The moving end of a small cable chain needs a support on a carriage that shuttles along a beam.

Take the carriage cap's rear face and top edge as datum. The cap is 18 high, with two M6 threads 40 apart, 9 below the top. The chain's end bracket, 40 square, hangs from a level face 46 below the top. Its centre is 37 behind the datum and midway between the M6 threads. Two M4 screws come up through it, 8 to the right of that centre, seen from the front, and 9 in front of and behind it.

A fixed flange lies 58 below the top and reaches 12 behind the datum; stay above it. The chain pulls about 20 N as the carriage accelerates. Oily workshop air, 30 a year.

Two faces at right angles and a 20 N load call for one folded angle. It is laser-cut from 4 mm S235, bent once and painted.

The upright is 46 high and lies on the cap's rear face, with two 6.6 holes for the M6 screws. The foot turns rearward at the bottom, so its underside is exactly the level the chain bracket needs, 12 above the fixed flange. At 62 deep it reaches 5 past the bracket's rear edge.

The sheet is 4 thick because the M4 threads are cut straight into the foot: that gives one diameter of thread and saves loose nuts in a place that is hard to reach.

It is 64 wide, which leaves 12 beside each M6 hole's centre and 12 beside the bracket. The bend has an inside radius of 4, one sheet thickness.

The model, in FreeCAD:

```python
"""Chain mast. Its origin lies on the cap's rear face, 46 below the top edge and midway between the M6 screws; x points right and y rearward."""

import math

import FreeCAD as App
import Part
from FreeCAD import Vector

UP = Vector(0, 0, 1)
BACK = Vector(0, 1, 0)

CLEARANCE = {4: 4.5, 5: 5.5, 6: 6.6, 8: 9, 10: 11, 12: 13.5, 16: 17.5}
BEAM_BACK_Y = 540
STIFFENER_W = 50
STIFFENER_Y = BEAM_BACK_Y + STIFFENER_W / 2
CHAIN_END_X = -98
CHAIN_END_BOLTS = [(8, -9), (8, 9)]
MODULE = 2
PINION_TEETH = 80
PINION_R = MODULE * PINION_TEETH / 2
RACK_H = 24
MOUNT_FRONT = 59
SHIM_T = 1
PINION_Y = BEAM_BACK_Y + SHIM_T + MOUNT_FRONT
RACK_TIP_Y = PINION_Y - PINION_R + MODULE
CARRIAGE_CAP_D = 66
CARRIAGE_CAP_T = 18
RACK_SEAT = 36
CARRIAGE_Y = RACK_TIP_Y - RACK_H - RACK_SEAT
MAST_W, MAST_H, MAST_D, MAST_T, MAST_BOLT_X = 64, 46, 62, 4, (-118, -78)


def drill(shape, points, axis, d, depth):
    """A hole runs against the axis."""
    return shape.cut([Part.makeCylinder(d / 2, depth, p, axis * -1) for p in points])


def clear(shape, points, axis, size, depth):
    return drill(shape, points, axis, CLEARANCE[size], depth)


def folded_angle(foot, upright, t, x):
    """Sheet bent once on a radius of one thickness, its heel on the origin."""
    inner = 2 * t - t * math.sqrt(0.5)
    outer = 2 * t - 2 * t * math.sqrt(0.5)
    heel = Part.Arc(Vector(x, 0, 2 * t), Vector(x, outer, outer), Vector(x, 2 * t, 0))
    bend = Part.Arc(Vector(x, 2 * t, t), Vector(x, inner, inner), Vector(x, t, 2 * t))
    foot_side = Part.makePolygon([
        Vector(x, 2 * t, 0), Vector(x, foot, 0), Vector(x, foot, t), Vector(x, 2 * t, t),
    ])
    upright_side = Part.makePolygon([
        Vector(x, t, 2 * t), Vector(x, t, upright), Vector(x, 0, upright), Vector(x, 0, 2 * t),
    ])
    edges = [heel.toShape()] + foot_side.Edges + [bend.toShape()] + upright_side.Edges
    return Part.Face(Part.Wire(edges))


def shifted(points, by):
    return [(x + by[0], y + by[1]) for x, y in points]


MAST_BOLTS = [Vector(x - CHAIN_END_X, MAST_T, MAST_H - CARRIAGE_CAP_T / 2) for x in MAST_BOLT_X]
FOOT_BOLTS = [
    Vector(x, y, MAST_T)
    for x, y in shifted(CHAIN_END_BOLTS, (0, STIFFENER_Y - CARRIAGE_Y - CARRIAGE_CAP_D))
]

mast = folded_angle(MAST_D, MAST_H, MAST_T, -MAST_W / 2).extrude(Vector(MAST_W, 0, 0))
mast = clear(mast, MAST_BOLTS, BACK, 6, MAST_T)
mast = drill(mast, FOOT_BOLTS, UP, 4, MAST_T)

result = mast
Part.show(result)
```
